Design the inner arm of a six-rotor spraying drone, which also houses and cools the motor's speed controller. From its inner end, a frame clamp with a 36 mm bore grips it from 8 to 48 mm, with an M3 screw from above at 28; a hinge clamp of the same bore grips it from 178 mm to its outer end at 235, with M3 screws from above at 187 and 199. The rotor, 736 mm across, lifts with up to 120 N, 730 mm from the inner end. The controller is a board 176 x 28 x 1.6 mm that gives off about 20 W from its upper face; it goes in from an end, and is then bedded in injected filler of 2 W/mK. The board must stay dry, though the arm is sprayed and hosed down; a rubber seal glued on the inner end, and a grommet glued into the bay from 219 to 227 mm, shut it round the wires. 6,000 a year.

The board needs a dry bay and a heat sink, and the arm needs a stiff tube. One 6061-T6 extrusion gives all three: a 36 x 2 mm tube with a web across it. The bay lies below the web. Above it is an open channel with five fins. Five more fins stand out under the tube.

Grooves take the board's edges with 0.4 mm of play, and hold it 1.2 mm under the web for the filler. Over an 80 x 26 mm bed, 20 W then costs about 6 K. The bed runs from 100 to 180 mm. Two 2 mm holes in the web serve it: the filler goes in at 140, the bed's middle, and has spread far enough when it shows at 106.

Slots, dots and side gills are milled into the channel's roof, and 2 mm drains just above the web let water out. The drains rise outward, so they leave up to 1 mm of water beside the outer fins. Water between the fins can't reach them: it leaves only at the channel's outer end, and stays if the arm tips inward. The filler in the web's holes keeps it from the board. With the fins in the channel and under the tube, and all the wall between the outer gills, counted as gone, about 1,150 mm³ of section modulus remains. At the innermost vents that bears 120 N x 632 mm / 1,150 = 66 MPa.

A land under the crown gives the M3 screws 4.5 mm of thread.

The cooling is not yet shown to be enough. The vents end at 148 mm and the propeller's disc begins at 362, so its wash misses them. The drone's body encloses up to 72 mm of the arm's inner end. In air that drifts by at 1 m/s, the 106 mm of tube left bare from there to the hinge clamp, with 0.0120 m² and about 16 W/m²K, would alone shed 20 W only at some 104 K above the air. So the five fins under it, 18 mm high, run from 84 to 172 mm. They add 0.0158 m². Air that drifts along the arm gives tube and fins alike about 12 W/m²K, and the rise is then 20 W / (0.144 + 0.190) W/K = 60 K. Air from the side gives the bare tube its 16 W/m²K, but reaches the fins less; how much the channel's fins and the clamps take off is not known. The die gives the lower fins the arm's full length. Toward both ends they are milled off and their stubs turned flush, which leaves the clamps and the drone's body a plain 36 mm tube. What stays of them weighs 32 g. Before the arm is made in number, one must run at 20 W in hover with a thermocouple on the board. If the board still gets too hot, the lower fins must go deeper, at the cost of a new die.

CAD program (build123d, mm):

```python
"""Arm root."""

from math import cos, radians, sin
from build123d import *

SADDLE_R = 98
ROOT_D, ROOT_WALL, ROOT_IN, ROOT_L = 36, 2, 70, 235
WEB_Z = 4.6
FINS = ((0, 10.5), (5, 12.5), (10, 10))
# Fins under the tube: angles, height, thickness, and the span that is left when both ends are turned to the tube's size
UNDER_FINS, UNDER_FIN_H, UNDER_FIN_T, UNDER_FIN_X = (-140, -115, -90, -65, -40), 18, 1.5, (84, 172)
LAND_Z = 13.5  # the underside of the land that the root's screws bite in
SLOT_X, DOT_X, SLOT_W, SLOT_ROWS = (103, 143), (99, 147), 2.5, (-6.6, -2.2, 2.2, 6.6)
GILL_X, GILL_Y, GILL_L = [107 + 8 * i for i in range(5)], 12.2, 5.5
SLOT_FLOOR = 13
GILL_FLOOR = 8.5
DRAIN_D, DRAIN_ANGLE = 2, 28
ESC_W = 28
ESC_T = 1.6
ESC_PLAY = 0.4
FILLER_T = 1.2
FILL_HOLES = (106, 140)
HINGE_R = 310
RIDGE_SCREWS = (-53, -41)


def cut(*shapes):
    add(list(shapes), mode=Mode.SUBTRACT)


def rod(a, b, d):
    way = Vector(b) - Vector(a)
    return Solid.make_cylinder(d / 2, way.length, Plane(a, z_dir=way))


def pin(x, y, d, z0, z1):
    return rod((x, y, z0), (x, y, z1), d)


def root_section():
    """A bay for the speed controller, whose ends are sealed by other parts, under a finned channel that is open to the air."""
    with BuildSketch(Plane.YZ) as section:
        Circle(ROOT_D / 2)
        Circle(ROOT_D / 2 - ROOT_WALL, mode=Mode.SUBTRACT)
        with Locations((0, WEB_Z)):
            Rectangle(ROOT_D - 1.9 * ROOT_WALL, ROOT_WALL, align=(Align.CENTER, Align.MIN))
        for y, top in FINS:
            with Locations(*{(y, WEB_Z), (-y, WEB_Z)}):
                Rectangle(1.4, top - WEB_Z, align=(Align.CENTER, Align.MIN))
        with Locations((0, LAND_Z)):
            Rectangle(6, ROOT_D / 2 - 1 - LAND_Z, align=(Align.CENTER, Align.MIN))
        for side in (1, -1):  # grooves in which the board slides freely
            ledge, lip, edge = WEB_Z - FILLER_T - ESC_T, WEB_Z - FILLER_T + ESC_PLAY, ESC_W / 2
            points = [(side * y, z) for y, z in ((edge - 0.8, ledge - 1.4), (edge + 2.4, ledge - 1.4), (edge + 2.4, WEB_Z), (edge - 0.8, WEB_Z), (edge - 0.8, lip), (edge + 0.25, lip), (edge + 0.25, ledge), (edge - 0.8, ledge))]
            Polygon(*points[::side], align=None)
    return section.sketch


ROOT_TAPS = [SADDLE_R - ROOT_IN, *[HINGE_R + x - ROOT_IN for x in RIDGE_SCREWS]]
DRAINS = [(x, side * cos(radians(DRAIN_ANGLE)), sin(radians(DRAIN_ANGLE))) for x in GILL_X for side in (1, -1)]

with BuildPart() as root:
    extrude(root_section(), ROOT_L, dir=(1, 0, 0))
    with BuildSketch(Plane.YZ.offset(UNDER_FIN_X[0])):  # the fins' feet reach 1 mm into the wall
        with Locations(*[Rot(0, 0, angle) * Pos(ROOT_D / 2 - 1, 0, 0) for angle in UNDER_FINS]):
            Rectangle(UNDER_FIN_H + 1, UNDER_FIN_T, align=(Align.MIN, Align.CENTER))
    extrude(amount=UNDER_FIN_X[1] - UNDER_FIN_X[0])
    with BuildSketch(Plane.XY.offset(SLOT_FLOOR)):
        with Locations(*[(sum(SLOT_X) / 2, y) for y in SLOT_ROWS]):
            SlotOverall(SLOT_X[1] - SLOT_X[0], SLOT_W)
    extrude(amount=6, mode=Mode.SUBTRACT)
    with BuildSketch(Plane.XY.offset(GILL_FLOOR)):
        with Locations(*[(x, side * GILL_Y) for x in GILL_X for side in (1, -1)]):
            SlotOverall(GILL_L, SLOT_W)
    extrude(amount=9, mode=Mode.SUBTRACT)
    cut(*[rod((x, 15 * y, 15 * z), (x, 19 * y, 19 * z), DRAIN_D) for x, y, z in DRAINS])
    cut(*[pin(x, 0, 3, LAND_Z, ROOT_D) for x in ROOT_TAPS], *[pin(x, y, SLOT_W, SLOT_FLOOR, ROOT_D) for x in DOT_X for y in SLOT_ROWS])
    cut(*[pin(x, SLOT_ROWS[1], DRAIN_D, WEB_Z, WEB_Z + ROOT_WALL) for x in FILL_HOLES])  # gap filler goes in at x = 140 until it shows at 106, and plugs both

result = root.part
```
